- Two of these tie the lower and upper ends of a microphone's frame together and carry two circuit boards between them.
- Datum: the rail's mid-height, and the microphone's axis.
- End seats: 6.5 mm wide, floors 63 mm apart. The rail's outer face lies 19 mm from the axis. M2.5 screws enter radially, 57 mm apart.
- Boards: 1.6 mm thick, one on each side, inner faces 6.25 mm from the middle plane. Each is fixed at mid-height by an M2 screw 14.5 mm from the axis.
- Each board has an edge notch at this rail, 3.4 mm high and 2.2 mm deep: 10 mm above the datum on one side, 10 mm below it on the other. The notches should locate the boards.
- A sleeve of Ø42 bore surrounds everything.
- Load: 455 N of pull.
- 40,000 a year.

The pull runs from screw to screw, so the rail is a straight 6 × 2 mm strip that is only stretched. At the Ø2.7 screw hole 6.6 mm² remain, and 455 N gives 69 MPa, easy for mild steel. It is stamped from DC01, bent and nickel plated.

Its length is 62.5 mm, 0.5 less than the seats allow, so the screws set the spacing.

At mid-height two tabs bend inward, with their faces 6.25 mm off the middle plane for the boards. Their M2 threads have 2 mm of metal, one diameter, and the holes stay clear of the bends.

Two 3 mm fingers reach out to 8 mm from the middle plane, into the boards' notches, with 0.2 mm of play each side. One is high and one low on opposite sides, so the rail can be fitted either way up.

CAD program (CadQuery, mm):

```python
"""Rail. Built about its mid-height, with z on the microphone's axis. It is straight, so the pull only stretches it, and it fits either way up."""

import cadquery as cq

M2 = 2
M25_CLEAR = 2.7
SLEEVE_Z = 27
SLEEVE_L = 69
SEAT_Z = SLEEVE_Z + SLEEVE_L
FLANGE_Z = 28
FLANGE_T = 3
RIM_H = 6
FLOOR_Z = FLANGE_Z + FLANGE_T
RAIL_T, RAIL_BEND, TAB_CORNER = 2, 1, 0.8
DECK_T = 2
DECK_Z = SEAT_Z - DECK_T
RAIL_X, RAIL_W, RAIL_WAIST, RAIL_PLAY, TAB_END_X = 19, 6, 6.5, 0.5, 11
RAIL_L, RAIL_SCREW_SPAN = DECK_Z - FLOOR_Z - RAIL_PLAY, DECK_Z - FLOOR_Z - RIM_H
BOARD_SCREW_X = 14.5
FINGER_W = 3
FINGER_REACH = 8
FINGER_Z = 10
BOARD_Y = RAIL_WAIST / 2 + RAIL_BEND + RAIL_T

BEND_X = RAIL_X - RAIL_T - RAIL_BEND
TAB_INNER_Y = BOARD_Y - RAIL_T

rail_face = cq.Workplane("YZ", origin=(RAIL_X, 0, 0))

strip = rail_face.rect(RAIL_W, RAIL_L).extrude(-RAIL_T)
fingers = (
    rail_face.pushPoints([(-FINGER_REACH / 2, FINGER_Z), (FINGER_REACH / 2, -FINGER_Z)])
    .rect(FINGER_REACH, FINGER_W)
    .extrude(-RAIL_T)
)
board_tabs = (
    cq.Workplane("XY")
    .moveTo(TAB_END_X, BOARD_Y)
    .lineTo(BEND_X, BOARD_Y)
    .tangentArcPoint((RAIL_X, RAIL_WAIST / 2), relative=False)
    .lineTo(RAIL_X, -RAIL_WAIST / 2)
    .tangentArcPoint((BEND_X, -BOARD_Y), relative=False)
    .lineTo(TAB_END_X, -BOARD_Y)
    .lineTo(TAB_END_X, -TAB_INNER_Y)
    .lineTo(BEND_X, -TAB_INNER_Y)
    .tangentArcPoint((RAIL_X - RAIL_T, -RAIL_WAIST / 2), relative=False)
    .lineTo(RAIL_X - RAIL_T, RAIL_WAIST / 2)
    .tangentArcPoint((BEND_X, TAB_INNER_Y), relative=False)
    .lineTo(TAB_END_X, TAB_INNER_Y)
    .close()
    .extrude(RAIL_W / 2, both=True)
)
part = strip.union(fingers).union(board_tabs)

tab_corners = part.edges("<X and |Y").vals()
rail_corners = part.edges("|X").filter(lambda e: abs(e.Center().z) > RAIL_W).vals()
part = part.newObject(tab_corners + rail_corners).fillet(TAB_CORNER)

rail_screws = (
    rail_face.pushPoints([(0, end * RAIL_SCREW_SPAN / 2) for end in (1, -1)])
    .circle(M25_CLEAR / 2)
    .extrude(-RAIL_T)
)
board_screws = (
    cq.Workplane("XZ", origin=(BOARD_SCREW_X, BOARD_Y, 0))
    .circle(M2 / 2)
    .extrude(2 * BOARD_Y)
)

result = part.cut(rail_screws).cut(board_screws)
```
